Under the front of a wardrobe's top shelf runs an LED bar that should light the clothes without dazzling anyone. This part hides it and finishes the shelf's front.

1. The shelf is 18 mm thick and 954 mm long, between two uprights. Its front edge has 8 mm dowel holes at mid-thickness, 120 and 360 mm each side of mid-length.
2. The bar hangs 8 mm below the shelf. It starts 3 mm behind the shelf's front edge and is 14 mm wide.
3. The bar must stay hidden from eyes that look up at 45° or less.
4. The top must be flush with the shelf, and the underside will be seen.
5. It should help to stiffen a shelf that carries 250 N.
6. Two per wardrobe: 1,200 a year.

The sight line sets the height. At 45 mm overall the lip hangs 27 mm below the shelf's underside, 19 mm lower than the bar. The bar's far edge is 17 mm behind the lip, so it shows only to an eye that looks up at more than about 48°.

I make it from 18 mm melamine-faced MDF, standing on edge, which also stiffens the front of the shelf. The board is cut 43 mm high, and 1 mm bands on the top and bottom edges bring it to 45. The ends meet the uprights and stay bare.

Four dowel holes in the rear face match the shelf. They are 12 mm deep, so 6 mm of board is left and the front stays clean. The lip is glued on before delivery, so the customer has no joint to line up.

CAD program (CadQuery, mm):

```python
"""Wide lip. x = 0 is mid-length, z = 0 the shelf's top face and y = 0 the wardrobe's half depth:
the shelf's front edge, which the lip's rear face meets, is at y = -245."""

import cadquery as cq

T = 18
BAND_T = 1                      # ABS edge band on each edge that shows; the board is cut short by so much
DEPTH = 556
BAY = 954
FRONT = -DEPTH / 2
LIP_H = 45
LIP_Y = FRONT + 15
DOWEL_D = 8
FACE_DEPTH = 12
LIP_PITCH = 240


def spaced(width, pitch):
    count = round(width / pitch)
    return [(k - (count - 1) / 2) * pitch for k in range(count)]


width = BAY

result = (
    cq.Workplane("XY", origin=(0, LIP_Y, BAND_T - LIP_H))
    .box(width, T, LIP_H - 2 * BAND_T, centered=(True, False, False))
    .copyWorkplane(cq.Workplane("XZ", origin=(0, LIP_Y + T, -T / 2)))
    .pushPoints([(x, 0) for x in spaced(width, LIP_PITCH)])
    .circle(DOWEL_D / 2)
    .cutBlind(FACE_DEPTH)
)
```
